- Upper half of a swimming toy whale's flooded body; it carries everything else. 200,000 a year, pool water.
- Datum: nose x = 0, keel z = 0, mm.
- Belly shell: seam at z 44 to 46 forward, 33 at x = 100 to 122, 28 from x = 150. Screws from below at (14, 0, 38), (63, ±19, 44), (153, ±10, 47).
- Dry tub: screws at (86, ±20.6) and (151.4, 0), seat z = 50.
- Fins: screws at (108, ±24) and (118, ±23.5), seat z = 33. 24 N upward on a fin tip at y = 59.
- All screws: 2 x 8 tapping.
- Tail: upright hinge at x = 165, bearing face z = 57.6, pin head 3 mm; swings ±17° and must stop there. Takes 35 N of pull, and a 70 N pull across the tail ends on the stops.
- Nozzle, 3.4 mm, comes up blind at x = 65; lens, 5.4 mm, at x = 102.
- Foam float 20 x 34 x 12 at x = 46, z = 38 to 50.
- Trapped air must escape.

Every screw comes from below, so the bosses can all be drawn with the core in one ABS moulding with 1.5 mm walls. They are 4 mm at the tip with 1.65 mm pilots. The fin bosses stand on ribs that tie them to the flank, since a lifted fin levers on the rim and pulls its screws down.

The rear end is open for the tail and would spread when the first link hits its stop. A bulkhead, 2.3 mm thick at its root, ties the sides together and is the stop. A 10 x 5 mm window high in it lets the air out; that is the mould's only slide.

The hinge's pin head turns in a blind 3.2 mm pocket under a low dorsal fin, so the pin cannot work out upward. The blowhole is 3.9 mm with a 35° funnel underneath, because the nozzle has to find it unseen. Five pairs of 2 mm pegs along the seam keep the two rims flush between the screws.

CAD program (CadQuery, mm):

```python
"""Back shell."""

import math
import cadquery as cq

WALL = 1.5  # hull shells
THIN = 1.3  # tail rings, tub and small mouldings
DRAFT, CORE_DRAFT = 1.0, 0.7
CORNER_R, ROOT_R = 0.7, 0.5  # inside corners between walls, and at the roots of ribs and bosses
PLAY = 0.25
SEAM_GAP = 0.1
HULL = (  # x, half width, keel, seam, crown, fullness above and below the seam, height of the blowhole's hump
    (0, 0.3, 43.4, 44, 44.4, 2, 2, 0),
    (3, 8, 36, 44.3, 47.5, 2, 2, 0),
    (10, 14, 27.5, 45, 50.5, 2, 2, 0),
    (20, 19, 20, 45.7, 53, 2, 2, 0),
    (36, 23.5, 11.5, 46, 56.5, 2.1, 1.95, 0),
    (50, 26, 6.5, 45.7, 59, 2.1, 1.9, 0),
    (57, 27.5, 4.5, 44.5, 60, 2.15, 1.9, 0.6),
    (66, 29.5, 2.5, 41.5, 61.5, 2.2, 1.9, 2.8),
    (76, 31.3, 1, 38, 62.7, 2.3, 1.9, 2.1),
    (88, 32.3, 0, 35, 63.7, 2.4, 1.9, 0.8),
    (100, 32, 0, 33, 64, 2.6, 1.9, 0),
    (122, 29, 1, 33, 63.5, 2.85, 1.9, 0),
    (138, 25.8, 3.7, 30.5, 62.5, 2.85, 1.95, 0),
    (150, 24.2, 6.5, 28, 61.5, 2.55, 2, 0),
    (175, 21.2, 12.3, 28, 59.7, 2.3, 2, 0),
    (205, 17.5, 19, 28, 57.5, 2.3, 2, 0),  # runs on past the rear edge
)
HUMP_WIDTH = 8
TAIL = (  # x, half width, keel, widest line, crown
    (150, 24, 7, 30, 61.4),
    (165, 22.3, 10.3, 31.5, 60.4),
    (199, 18, 17, 35, 57.8),
    (223, 15.2, 20.5, 36, 55.2),
    (244, 13, 23.3, 36.5, 52.7),
    (265, 11.2, 25.8, 37, 50.3),
    (283, 9.8, 28.2, 37.5, 48),
    (299, 8.3, 30.6, 38, 45.7),
    (310, 7.2, 32.3, 38, 44.1),
)
DORSAL = ((138, 2.5, 62.2), (147, 5, 63.7), (155, 6.3, 64.7), (162, 6.8, 64.9), (167, 6.2, 63.8), (171.5, 3.5, 59.7))  # x, half width, crest
DORSAL_SINK = 0.45  # its flanks run out this far under the skin
SNOUT_RIDGE = (7, 61, 4, 0.45)  # from, to, half width, height
NOSTRIL = (66, 3.4, (6, 2.4, 2.4), 28)  # the swellings beside the blowhole: x, y, half sizes, splay
EYE_X, EYE_Z, EYEBALL_R, EYE_PROUD = 70, 46, 1.9, 0.35
EYELID = (6, 1.2, 3.2, 0.4)  # half length, depth and height; how far it stands out
FOLDS = (  # the brow, and the fold that runs from under the eye along the fin's root: x, height
    ((61, 47.5), (66, 50), (72, 50.7), (80, 49.5), (90, 46)),
    ((72, 42), (82, 41.5), (100, 42), (114, 40), (127, 37), (147, 36)),
)
FOLD_DEPTH = 0.35
HINGE_X = (165, 199, 223, 244, 265, 283, 299)
EAR_R = (7, 6, 5.5, 5, 4.5, 4.2, 4)
EDGE_SWEEP = (32, 33, 32, 29, 24, 14, -6)  # how far the side of a rear edge lies ahead of its hinge, in degrees
EDGE_HOLLOW = 12  # the edge leaves the ear this much steeper than its chord
EAR_TOP = 2.8  # thickness of the upper ears at the pin
TONGUE_DRAFT = 0.6
STOP_T = 1.9
STOP_Z = (32.8, 40.2)
BULKHEAD_T, BULKHEAD_FACE = 2.3, ((-8, 12.6), (-13, 16.6), (-18.5, 25.5))  # the wall across the back's rear end: thickness at its root, and the corners of its front face from the first hinge
BULKHEAD_FLUSH_Z, BULKHEAD_LEAN = 50, 1.2  # its stop faces are flush with the rear edge down to this height, and lean forward below it
VENT, VENT_Z = (10, 5), 52.5  # its window, which lets the air out as the hull floods
PIN_HEAD_D = 3
PILOT_D = 1.65
PILOT_DEPTH = 13
BOSS_D = 4
SHELL_SCREWS = ((14, 0, 38), (63, 19, 44), (63, -19, 44), (153, 10, 47), (153, -10, 47))  # x, y, height at which the bosses meet
LOCATOR_X, LOCATOR_D, LOCATOR_DROP = (30, 48, 80, 94, 143), 2, 2  # pegs that keep the rims flush
BLOWHOLE_X, LIGHT_X = 65, 102
FIN_SCREWS = ((108, 24), (118, 23.5))
FIN_TAB = (103.8, 121.8, 20.8)
FIN_SEAT_Z, FIN_RELIEF, FIN_ROOT_R = 33, 1, 0.4
RIM_Z = 50
TUB_SCREWS = ((86, 20.6), (86, -20.6), (151.4, 0))
NOZZLE_D = 3.4
NOZZLE_SEAT_Z = 57.9
LENS_D = 5.4
FLOAT = (20, 34, 12)
FLOAT_X = 46
FLOAT_Z = 38
FLOAT_RIB_PITCH = 12


def blend(rows, x, warp=float):
    """The row at x, on curves through the given rows that never overshoot them."""
    knots = [warp(r[0]) for r in rows]
    k = min(max(sum(r[0] <= x for r in rows) - 1, 0), len(rows) - 2)
    rates = [[(v - u) / (q - p) for u, v in zip(a[1:], b[1:])] for a, b, p, q in zip(rows, rows[1:], knots, knots[1:])]
    slopes = [[2 * p * q / (p + q) if p * q > 0 else 0 for p, q in zip(rates[max(i - 1, 0)], rates[min(i, len(rates) - 1)])] for i in (k, k + 1)]
    h = knots[k + 1] - knots[k]
    t = (warp(x) - knots[k]) / h
    return [(1 + 2 * t) * (1 - t) ** 2 * a + t * (1 - t) ** 2 * h * p + t * t * (3 - 2 * t) * b + t * t * (t - 1) * h * q
            for a, b, p, q in zip(rows[k][1:], rows[k + 1][1:], *slopes)]


def steps(a, b, count):
    return [a + (b - a) * k / (count - 1) for k in range(count)]


def rise(run, degrees=DRAFT):
    return run * math.tan(math.radians(degrees))


def arch_points(half, high, fullness, shares, lean=0.0, hump=0.0):
    """Points (y, z) at these shares of the way over an arch from +half to -half, and the arch's length. Fullness 2 is an ellipse."""
    fine = []
    for t in steps(0, math.pi, 301):
        up = abs(math.sin(t)) ** (2 / fullness)
        y = (half - lean * up) * math.copysign(abs(math.cos(t)) ** (2 / fullness), math.cos(t))
        fine.append((y, high * up + hump * up * math.exp(-((y / HUMP_WIDTH) ** 2))))
    run = [0]
    for a, b in zip(fine, fine[1:]):
        run.append(run[-1] + math.dist(a, b))
    spots = [(min(sum(r <= s * run[-1] for r in run), len(run) - 1), s * run[-1]) for s in shares]
    return [[a + (b - a) * (s - run[i - 1]) / (run[i] - run[i - 1]) for a, b in zip(fine[i - 1], fine[i])] for i, s in spots], run[-1]


def arch(x, y, z, half, high, fullness, draft=0.0, hump=0.0, spans=12):
    """Half a section across x, that stands on (y, z) and leans in by its draft."""
    lean = min(rise(abs(high), draft), half / 2)
    points, length = arch_points(half, high, fullness, steps(0, 1, spans + 1), lean, hump)
    ways = [cq.Vector(0, -lean, way * high).normalized() * (length / spans) for way in (1, -1)]
    return cq.Edge.makeSpline([cq.Vector(x, y + u, z + v) for u, v in points], tangents=ways, parameters=list(range(spans + 1)), scale=False)


def closed(edge):
    return cq.Wire.assembleEdges([edge, cq.Edge.makeLine(edge.endPoint(), edge.startPoint())])


def hull_row(x, wall=0.0):
    """The hull's row at x, taken in by a wall."""
    half, keel, seam, crown, *rest = blend(HULL, x, math.sqrt)
    if wall:
        near = [(blend(HULL, max(x + wall * math.sin(t), 0), math.sqrt), wall * math.cos(t)) for t in steps(-1.5, 1.5, 21)]
        half, keel, crown = min(r[0] - w for r, w in near), max(r[1] + w for r, w in near), min(r[3] - w for r, w in near)
    return half, keel, seam, crown, *rest


def hull_arch(x, side, wall=0.0, shift=0.0):
    half, keel, seam, crown, above, below, hump = hull_row(x, wall)
    foot = seam + shift
    if side > 0:
        return arch(x, 0, foot, half, crown - foot, above, 2 * DRAFT, hump, 24)
    return arch(x, 0, foot, half, keel - foot, below, 2 * DRAFT)


def hull(side, wall=0.0):
    """The solid hull above (1) or below (-1) the seam, or whole (0). With a wall, the room inside, which reaches past the seam."""
    start, end = max(2.2 * wall, 0.02), HULL[-1][0] - 3 + wall
    stations = [u * u for u in steps(math.sqrt(start), math.sqrt(end), 43)]
    if not side:
        return cq.Solid.makeLoft([cq.Wire.assembleEdges([hull_arch(x, 1, wall), hull_arch(x, -1, wall)]) for x in stations])
    return cq.Solid.makeLoft([closed(hull_arch(x, side, wall, -side * 0.6 if wall else side * SEAM_GAP / 2)) for x in stations])


def sphere(r):
    return cq.Solid.makeSphere(r, angleDegrees1=-90, angleDegrees2=90)


def ellipsoid(at, radii, turn=(0, 0, 0)):
    ball = sphere(1).rotate(cq.Vector(0, 0, 0), cq.Vector(0, 1, 0), 90)
    ball = ball.transformGeometry(cq.Matrix([[radii[0], 0, 0, 0], [0, radii[1], 0, 0], [0, 0, radii[2], 0]]))
    for axis, angle in (((0, 0, 1), turn[2]), ((0, 1, 0), turn[1]), ((1, 0, 0), turn[0])):
        ball = ball.rotate(cq.Vector(0, 0, 0), cq.Vector(*axis), angle)
    return ball.translate(cq.Vector(at))


def polar(r, degrees):
    return cq.Vector(r * math.cos(math.radians(degrees)), r * math.sin(math.radians(degrees)), 0)


def edge_corner(k):
    """Where the rear edge at hinge k leaves the side, measured from that hinge."""
    half = blend(TAIL, HINGE_X[k])[0]
    for _ in range(3):
        half = blend(TAIL, HINGE_X[k] - rise(half, EDGE_SWEEP[k]))[0]
    return cq.Vector(-rise(half, EDGE_SWEEP[k]), half, 0)


def ahead_of(k):
    """The plan of all that lies ahead of the rear edge at hinge k."""
    corner, r = edge_corner(k), EAR_R[k]
    leave = EDGE_SWEEP[k] + math.degrees(math.asin(r / corner.Length)) + EDGE_HOLLOW * (r / EAR_R[0]) ** 2
    start = polar(r, leave)
    flank = cq.Edge.makeTangentArc(start, polar(1, leave + 90), corner)
    middle, out = flank.positionAt(0.5), corner + flank.tangentAt(1) * 3
    plan = (
        cq.Workplane("XY")
        .moveTo(start.x, start.y)
        .threePointArc((middle.x, middle.y), (corner.x, corner.y))
        .lineTo(out.x, out.y)
        .lineTo(out.x, 60)
        .lineTo(-200, 60)
        .lineTo(-200, -60)
        .lineTo(out.x, -60)
        .lineTo(out.x, -out.y)
        .lineTo(corner.x, -corner.y)
        .threePointArc((middle.x, -middle.y), (start.x, -start.y))
        .threePointArc((r, 0), (start.x, start.y))
        .close()
    )
    return cq.Face.makeFromWires(plan.val())


def upright(plan, z0=-10, z1=80):
    return cq.Solid.extrudeLinear(plan.moved(cq.Location((0, 0, z0))), cq.Vector(0, 0, z1 - z0))


def ear_face(k):
    """Height of the inner face of the upper ear at hinge k."""
    return blend(TAIL, HINGE_X[k])[3] - EAR_TOP


def skin_point(x, side, share):
    """A point on the hull at a share of the girth from the right seam, and the outward normal there, within the section."""
    half, keel, seam, crown, above, below, hump = hull_row(x)
    high, fullness = (crown - seam, above) if side > 0 else (keel - seam, below)
    (a, b, c), _ = arch_points(half, high, fullness, (share - 0.005, share, share + 0.005), rise(abs(high), 2 * DRAFT), hump * (side > 0))
    return cq.Vector(x, b[0], seam + b[1]), cq.Vector(0, c[1] - a[1], a[0] - c[0]).normalized() * side


def roof_z(x, y, wall=WALL):
    """Height of the back over (x, y), a wall under its skin; the hump is left out."""
    half, _, seam, crown, fullness, *_ = hull_row(x, wall)
    return seam + (crown - seam) * (1 - (abs(y) / half) ** fullness) ** (1 / fullness)


def crown_z(x):
    return hull_row(x)[3] + hull_row(x)[6]


def fold(rows):
    """The cutter of a fold in the back's right flank: a ledge, and over it a drafted face that runs out into the skin."""
    sections, stations = [], steps(rows[0][0], rows[-1][0], 14)
    for x in stations:
        half, _, seam, crown, fullness, *_ = hull_row(x)
        z = blend(rows, x)[0]
        up = (z - seam) / (crown - seam)
        y = (half - rise(z - seam, 2 * DRAFT)) * (1 - up ** fullness) ** (1 / fullness) - FOLD_DEPTH + 0.6 * (x in (stations[0], stations[-1]))
        sections.append(cq.Wire.makePolygon([cq.Vector(x, y, z), cq.Vector(x, y + 2, z - 1.2), cq.Vector(x, y - rise(12), z + 12)], close=True))
    return cq.Solid.makeLoft(sections)


def both(shape):
    return [shape, shape.mirror("XZ")]


def dorsal_fin(wall=0.0):
    """The low fin over the first hinge; with a wall, the hollow under it."""
    sections = []
    for x in steps(DORSAL[0][0], HINGE_X[0] - 5 + WALL - wall if wall else DORSAL[-1][0], 12):
        half, crest = blend(DORSAL, x)
        high = crest - roof_z(x, 0, 0) + DORSAL_SINK
        bell = [(x, t * half, roof_z(x, t * half, wall) - DORSAL_SINK + high * math.cos(t * math.pi / 2) ** 2) for t in steps(1, -1, 13)]
        sections.append(closed(cq.Edge.makeSpline([cq.Vector(*p) for p in bell], parameters=list(range(len(bell))))))
    return cq.Solid.makeLoft(sections)


def head_features():
    """Snout ridge, the swellings at the blowhole, eyelids and eyes."""
    start, end, half, high = SNOUT_RIDGE
    ridge = cq.Solid.makeLoft([closed(arch(x, 0, crown_z(x) - 1, half, 1 + high - 0.8 * (x in (start, end)), 1.25, 30)) for x in steps(start, end, 12)])
    x, y, radii, splay = NOSTRIL
    nostril = ellipsoid((x, y, crown_z(x) - 2), radii, (0, -4, splay))
    at, out = min((skin_point(EYE_X, 1, s) for s in steps(0.01, 0.2, 80)), key=lambda p: abs(p[0].z - EYE_Z))
    *radii, proud = EYELID
    lid = ellipsoid(at - out * (radii[1] - proud), radii, (math.degrees(math.asin(out.z)), 0, 9))
    ball = sphere(EYEBALL_R).rotate(cq.Vector(0, 0, 0), cq.Vector(0, 0, 1), -90).translate(at - out * (EYEBALL_R - EYE_PROUD - proud))
    return [ridge, *both(nostril), *both(lid), *both(ball)]


def post(x, y, tip, root, d, draft=DRAFT):
    """A boss or cored hole along z: d across at its tip, wider by the draft at its root."""
    at, way, length = cq.Vector(x, y, tip), cq.Vector(0, 0, root - tip), abs(root - tip)
    if draft:
        return cq.Solid.makeCone(d / 2, d / 2 + rise(length, draft), length, at, way)
    return cq.Solid.makeCylinder(d / 2, length, at, way)


def pin_hole(x, y, z0, z1, d):
    return post(x, y, z0, z1, d, 0)


def pilot(x, y, mouth, end):
    """The cored hole for a tapping screw."""
    return post(x, y, end, mouth, PILOT_D - 2 * rise(abs(end - mouth), CORE_DRAFT), CORE_DRAFT)


def drafted(outline, root, tip, draft):
    """The outline carried along z from root to tip, and taken in by its draft on the way."""
    end = outline.offset2D(-rise(abs(tip - root), draft), "intersection")[0]
    return cq.Solid.makeLoft([outline.moved(cq.Location((0, 0, root))), end.moved(cq.Location((0, 0, tip)))])


def slab(xs, ys, r, root, tip, draft=DRAFT):
    """A rib, wall or pocket along z, of these sizes at its root and drafted toward its tip."""
    corners = ((xs[0], ys[0]), (xs[1], ys[0]), (xs[1], ys[1]), (xs[0], ys[1]))
    outline = cq.Wire.makePolygon([cq.Vector(x, y, 0) for x, y in corners], close=True)
    if r:
        outline = outline.fillet2D(r, outline.Vertices())
    return drafted(outline, root, tip, draft)


def in_order(edges):
    """Edges from the nose aft."""
    return sorted(edges, key=lambda edge: [round(v, 2) for v in edge.positionAt(0.5).toTuple()])


def rooted(part, feature, r, above=0):
    """The part with a feature added, and the edges along which they meet rounded above this height."""
    whole = part.union(feature)
    old = part.val().Edges() + feature.val().Edges()
    roots = in_order(cq.Compound.makeCompound(whole.val().Edges()).cut(*old).Edges())
    return whole.newObject([edge for edge in roots if edge.positionAt(0.5).z > above]).fillet(r)


def within(limit, shapes):
    """The shapes, cut off at the limit."""
    solids = [solid for shape in shapes for solid in shape.Solids()]
    return cq.Workplane(obj=cq.Compound.makeCompound(solids).intersect(limit).clean())


def around(middle, size):
    return middle - size / 2, middle + size / 2


def back_bosses():
    """x, y and the lower end of each screw boss in the back."""
    return [*SHELL_SCREWS, *[(x, y, RIM_Z) for x, y in TUB_SCREWS], *[(x, way * y, FIN_SEAT_Z) for x, y in FIN_SCREWS for way in (1, -1)]]


def bulkhead():
    """It ties the back's sides, and stops the first ring; on that ring's hinge. Its stop faces lean off the rear edge by their draft."""
    foot, flush, top = STOP_Z[0] - STOP_T, BULKHEAD_FLUSH_Z, 66
    side = [*BULKHEAD_FACE, (BULKHEAD_FACE[0][0] + BULKHEAD_T, BULKHEAD_FACE[-1][1])]
    corners = [*[(x, -y) for x, y in side], *reversed(side)]
    wall = drafted(cq.Wire.makePolygon([cq.Vector(x, y, 0) for x, y in corners], close=True), top, foot, TONGUE_DRAFT)
    plan = ahead_of(0).moved(cq.Location((rise(top - flush, BULKHEAD_LEAN), 0, top)))
    return wall.intersect(cq.Solid.extrudeLinear(plan, cq.Vector(-rise(top, BULKHEAD_LEAN), 0, -top)))


def vent(length):
    width, height = VENT
    return (
        cq.Workplane("YZ", origin=(HINGE_X[0] + BULKHEAD_FACE[0][0] - 0.2, 0, VENT_Z))
        .slot2D(width, height)
        .workplane(offset=length)
        .slot2D(width + 2 * rise(length), height + 2 * rise(length))
        .loft()
    )


BLOWHOLE_Z = NOZZLE_SEAT_Z + THIN + 0.3  # the underside of the back's boss


def fin_boss(x, y):
    """The boss for a screw of the right fin, on a rib that ties it to the flank. The rib is relieved at the rim, where its root runs out."""
    width = WALL + 0.45
    rib = cq.Workplane("XY").pushPoints([(x, 30)]).slot2D(2 * (30 - FIN_TAB[2] - 0.7) + width, width, 90).extrude(-1)
    outline = (
        cq.Workplane("XY")
        .pushPoints([(x, y)])
        .circle(BOSS_D / 2 + rise(66 - FIN_SEAT_Z, CORE_DRAFT))
        .extrude(-1)
        .union(rib)
        .faces(">Z")
        .val()
        .outerWire()
    )
    outline = outline.offset2D(CORNER_R)[0].offset2D(-CORNER_R)[0]
    relief = slab(around(x, 2 * BOSS_D), (hull_row(x, WALL)[0] - FIN_RELIEF, 45), 0, FIN_SEAT_Z, FIN_SEAT_Z + FIN_RELIEF)
    return drafted(outline, 66, FIN_SEAT_Z, CORE_DRAFT).cut(relief)


mid_hull = hull(0, WALL / 2)
limit = mid_hull.fuse(dorsal_fin(WALL / 2)).clean()

ribs = within(limit, [
    *[post(x, y, z, 66, BOSS_D, CORE_DRAFT) for x, y, z in back_bosses() if z > FIN_SEAT_Z],
    *[slab(around(x, WALL + 0.2), around(0, FLOAT[1] - 8), CORNER_R, 60, FLOAT_Z + FLOAT[2]) for x in around(FLOAT_X, FLOAT_RIB_PITCH)],
])
fin_bosses = within(limit, [boss for x, y in FIN_SCREWS for boss in both(fin_boss(x, y))])
inside = within(limit, [
    post(BLOWHOLE_X, 0, BLOWHOLE_Z, 66, NOZZLE_D + 2 * (THIN + PLAY)),
    post(HINGE_X[0], 0, ear_face(0), 66, PIN_HEAD_D + 2 * WALL),
])

pegs = []
for x in LOCATOR_X:
    half, _, seam, *_ = hull_row(x, WALL)
    y = half - LOCATOR_D / 2 - 0.4
    peg = post(x, y, seam - LOCATOR_DROP, seam + 20, LOCATOR_D, CORE_DRAFT)
    pegs += both(peg.fuse(slab(around(x, THIN), (y, y + 4), 0, seam + 20, seam + 0.5, CORE_DRAFT)).clean())
locators = within(mid_hull, pegs)

shell = cq.Workplane(obj=hull(1).cut(*[cutter for rows in FOLDS for cutter in both(fold(rows))]).clean())
for feature in (dorsal_fin(), *head_features()):
    shell = shell.union(feature)
shell = shell.cut(hull(1, WALL)).cut(dorsal_fin(WALL))

hinge = cq.Location((HINGE_X[0], 0, 0))
shell = rooted(shell, within(limit, [bulkhead().moved(hinge)]), ROOT_R)
shell = rooted(shell, ribs, ROOT_R)
shell = rooted(shell, fin_bosses, FIN_ROOT_R, above=FIN_SEAT_Z + FIN_RELIEF + 0.1)
shell = shell.union(inside).union(locators)

pilots = [pilot(x, y, z, min(roof_z(x, y) - 0.4, z + PILOT_DEPTH)) for x, y, z in back_bosses()]
result = (
    shell.cut(vent(2 * BULKHEAD_T))
    .intersect(cq.Workplane(obj=upright(ahead_of(0)).moved(hinge)))
    .cut(cq.Compound.makeCompound(pilots))
    .cut(post(HINGE_X[0], 0, ear_face(0) + 4, ear_face(0) - 0.1, PIN_HEAD_D + PLAY - 0.05))
    .cut(pin_hole(BLOWHOLE_X, 0, 50, 70, NOZZLE_D + 2 * PLAY))
    .cut(post(BLOWHOLE_X, 0, BLOWHOLE_Z + 0.6, BLOWHOLE_Z - 0.1, NOZZLE_D + 2 * PLAY, 35))
    .cut(pin_hole(LIGHT_X, 0, 50, 70, LENS_D + 2 * PLAY))
)
```
